Needed: 40,000 a year of the conductor between a cable lug and a fuse blade, 750 A continuous, in salty air.

Datum: middle of the inner end, underside; x runs outward.

- M8 stud at x 11.25 and M10 stud at x 39. Each has a steel collar under the part (13 and 15 mm across) and a knurl 3 mm high, 8.3 and 10.3 mm across before rolling, with crests 0.4 mm larger. The knurls must bite.
- The nuts clamp with 7.8 and 10.8 kN.
- On top: a fuse blade 21 mm wide, ending at x 21, and a lug palm 25 mm wide centred on x 39.
- The fuse body hangs beside the inner end, its face at x -1.25.
- Plastic lugs at x 6.2 leave 27.3 mm of width. The base ends at x 53.8, and its top is 0.5 mm below the part.

With 750 A over a short distance, section and contact faces matter most. Oxygen-free copper strip, 27 x 4 mm, gives 108 mm² between the studs: 6.9 A/mm² and about 2.5 W cold. At 3 mm it would be 81 mm² and 9.3 A/mm². Half-hard temper bears the M10 collar's pressure, 10,800 N / 95 mm² = 114 MPa.

The outline is simple enough to pierce and blank. The holes are reamed to 8.2 and 10.2 mm, so the knurls' raised crests cut in. The smallest web, at the inner end, is about 7 mm, well over the thickness. Tin keeps the contact faces from corroding.

The length of 52.5 mm supports the lug palm and stays inside the base's end. Outer corners have a 9 mm radius. A 5 mm dimple between the studs is half-sheared by 0.4 mm, not pierced, so it removes no copper and still clears the base below by 0.1 mm.

The part in CadQuery (millimetres):

```python
"""Link plate. The origin is the middle of the inner end."""

import cadquery as cq

PLATE_L = 52.5
PLATE_W = 27
PLATE_T = 4
PLATE_GAP = 39
PLATE_R, PLATE_INNER_R, ROLL_OVER = 9, 1, 0.4
DIMPLE_X, DIMPLE_D, DIMPLE_DEPTH = 24.2, 5, 0.4  # from the plate's inner end
CABLE_STUD = dict(x=117 / 2, hole=10.2)
FUSE_STUD = dict(x=61.5 / 2, hole=8.2)
STUDS = (CABLE_STUD, FUSE_STUD)
PLATE_HOLES = [(stud["x"] - PLATE_GAP / 2, stud["hole"]) for stud in STUDS]

plate = (
    cq.Workplane("XY")
    .box(PLATE_L, PLATE_W, PLATE_T, centered=(False, True, False))
    .edges("|Z and >X").fillet(PLATE_R)
    .edges("|Z and <X").fillet(PLATE_INNER_R)
    .faces(">Z").edges().fillet(ROLL_OVER)
)
for x, d in PLATE_HOLES:
    plate = plate.faces(">Z").workplane(origin=(x, 0, PLATE_T)).hole(d)

# The dimple is half-sheared, so the plate keeps its whole section between the studs
plate = (
    plate.faces(">Z").workplane(origin=(DIMPLE_X, 0, PLATE_T))
    .circle(DIMPLE_D / 2).cutBlind(-DIMPLE_DEPTH)
)
dimple = (
    cq.Workplane("XY", origin=(DIMPLE_X, 0, -DIMPLE_DEPTH))
    .circle(DIMPLE_D / 2).extrude(DIMPLE_DEPTH)
)

result = plate.union(dimple)
```
